Two of these go between each brake master cylinder and its fluid reservoir, which makes 200,000 a year. The cylinder has a socket 17 mm across and 10 mm deep. The reservoir's plastic spigot goes down its middle, tapering from 11.2 mm at the top to 11.0 at its end, 1.5 mm above the socket's floor. The fluid leaves through a 4 mm hole in that floor, 5.5 mm off centre, and must not be choked.

The reservoir's underside ends up 3 mm above the socket's face. A cross pin elsewhere holds it down, but it should not rattle. The joint holds DOT 4 brake fluid, normally without pressure and at 3 bar while the plant fills the system, from -30 to 90 °C. The reservoir is pushed on by hand or with a light press.

A moulded EPDM sleeve suits the fluid and takes up the tolerances of a bored socket and a moulded spigot. It is free at 10.4 mm bore and 17.6 mm outside, a wall of 3.6 mm. Fitted, the wall has about 2.95 mm, so it is squeezed by some 18%: enough to seal on both faces and still push together.

The sleeve reaches only 6 mm into the socket. The outlet hole lies mostly under its wall and the spigot's, so the fluid's way from the spigot to the hole is the gap below them: 1.5 mm under the spigot and, before the rubber is squeezed, 4 mm under the sleeve.

The 4 mm allows for the squeeze. Rubber keeps its volume: the wall's section shrinks from 158 to 130 mm², so the 6 mm can grow to 7.3 mm, which leaves 2.7 mm. A sleeve of 8 mm could grow to 9.7 mm and nearly shut the way to the hole.

On top, a flange 23 mm across and 3 mm thick fills the space under the reservoir. It steadies the tank and stops the sleeve from being pushed down onto the floor. The bore's upper edge and the outside's lower edge are rounded, so that spigot and socket start easily.

CAD program (CadQuery, mm):

```python
"""Reservoir grommet."""

import cadquery as cq

BOSS_H = 29
SOCKET_D = 17
SOCKET_H = 10
SLEEVE_GAP = 4  # from the free sleeve to the socket's floor; squeezed, the sleeve can grow until 2.7 is left
TANK_FLOOR = 32
SPIGOT_R = 5.5

bore, outer, top = SPIGOT_R - 0.3, SOCKET_D / 2 + 0.3, TANK_FLOOR - BOSS_H
grommet = (
    cq.Workplane("XZ")
    .polyline([(bore, top), (11.5, top), (11.5, 0), (outer, 0), (outer, SLEEVE_GAP - SOCKET_H), (bore, SLEEVE_GAP - SOCKET_H)])
    .close()
    .revolve(360, (0, 0, 0), (0, 1, 0))
)
grommet = grommet.faces(">Z").edges(cq.selectors.RadiusNthSelector(0)).fillet(0.5)
grommet = grommet.faces(">Z").edges(cq.selectors.RadiusNthSelector(-1)).fillet(1)
grommet = grommet.faces("<Z").edges(cq.selectors.RadiusNthSelector(-1)).fillet(1)

result = grommet
```
